Hot extinguishing aerosol leaves a generator through this short pipe and passes an opened lid at the front of the robot. The generator is plugged in and drawn out again at each change.

Datum: the pipe's inlet end, on its horizontal axis, in mm.
- Generator spigot: 36.4 diameter, reaching 19 into the pipe. Its O-ring has a 2 mm cord in a groove of 34 diameter, 9 to 11.7 from the inlet. Free, the ring is 38 across.
- A stainless wall, 2 thick, holds the pipe from 6 to 8 from the inlet. Its hole is 40.2, and the joint must be tight.
- The closed lid is flat. Its inner face crosses the axis at 104.2 and leans 12.8°, with its top towards the inlet. The lid should rest on the pipe.
- The O-ring must survive repeated fitting.
- Rain at the outlet; short, intense heat.
- 60 a year.

Standard tube settles most of this. A 40 × 1.5 mm tube of 304 fits the wall's hole and welds to it. Its 37 mm bore squeezes the O-ring from 2 to 1.5 mm, which is 25 % and enough to seal a ring that doesn't move in use. Stainless stands both the hot jet and the rain.

At each change the ring slides through the bore under the wall's weld, and it seats just past it. A seam's bead or weld scale there would cut the ring or let aerosol by. So the tube must be seamless, and the first 13 mm of its bore is polished smooth after welding.

The inlet would cut the ring if it were left square: the free ring is 38 mm across and the bore 37. So I bore a lead-in, 2.5 mm long at 20° a side. It opens the mouth to 38.8 mm, wider than the ring, and ends well before the groove's place at 9 mm. About 0.6 mm of wall is left at the mouth, which carries no load.

The outlet is sawn at 12.8°, so the whole end touches the closed lid. Measured on the axis, the pipe is 104.2 mm long. Tumbling takes the burrs off.

The part in FreeCAD (millimetres):

```python
"""Outlet pipe. The flap lies on its mitred end. The axis is z, with the inlet at z = 0; +y is up on the robot."""

import math
import FreeCAD as App
import Part
from FreeCAD import Vector

BOX = [(266, 480), (297, 535), (265, 676)]
FLAP_T = 2
GENERATOR_Y = -185
GENERATOR_Z = 556
PIPE = (40, 1.5)
PIPE_Y = GENERATOR_Y - 1
PIPE_LEAD_IN, PIPE_LEAD_ANGLE = 2.5, 20  # the O-ring's lead-in, ISO 3601-2

PIPE_MITRE = math.degrees(math.atan2(BOX[1][0] - BOX[2][0], BOX[2][1] - BOX[1][1]))
PIPE_L = PIPE_Y + BOX[1][0] - (GENERATOR_Z - BOX[1][1]) * math.tan(math.radians(PIPE_MITRE)) - FLAP_T / math.cos(math.radians(PIPE_MITRE))
PIPE_BORE = PIPE[0] - 2 * PIPE[1]

pipe = Part.makeCylinder(PIPE[0] / 2, PIPE_L + 10)
pipe = pipe.cut(Part.makeCylinder(PIPE_BORE / 2, PIPE_L + 10))
lead_in_radius = PIPE_BORE / 2 + PIPE_LEAD_IN * math.tan(math.radians(PIPE_LEAD_ANGLE))
pipe = pipe.cut(Part.makeCone(lead_in_radius, PIPE_BORE / 2, PIPE_LEAD_IN))

# the mitred end
above = Part.makeBox(2 * PIPE[0], 2 * PIPE[0], PIPE[0], Vector(-PIPE[0], -PIPE[0], 0))
above.rotate(Vector(0, 0, 0), Vector(1, 0, 0), -PIPE_MITRE)
above.translate(Vector(0, 0, PIPE_L))
pipe = pipe.cut(above)

result = pipe
Part.show(result)
```
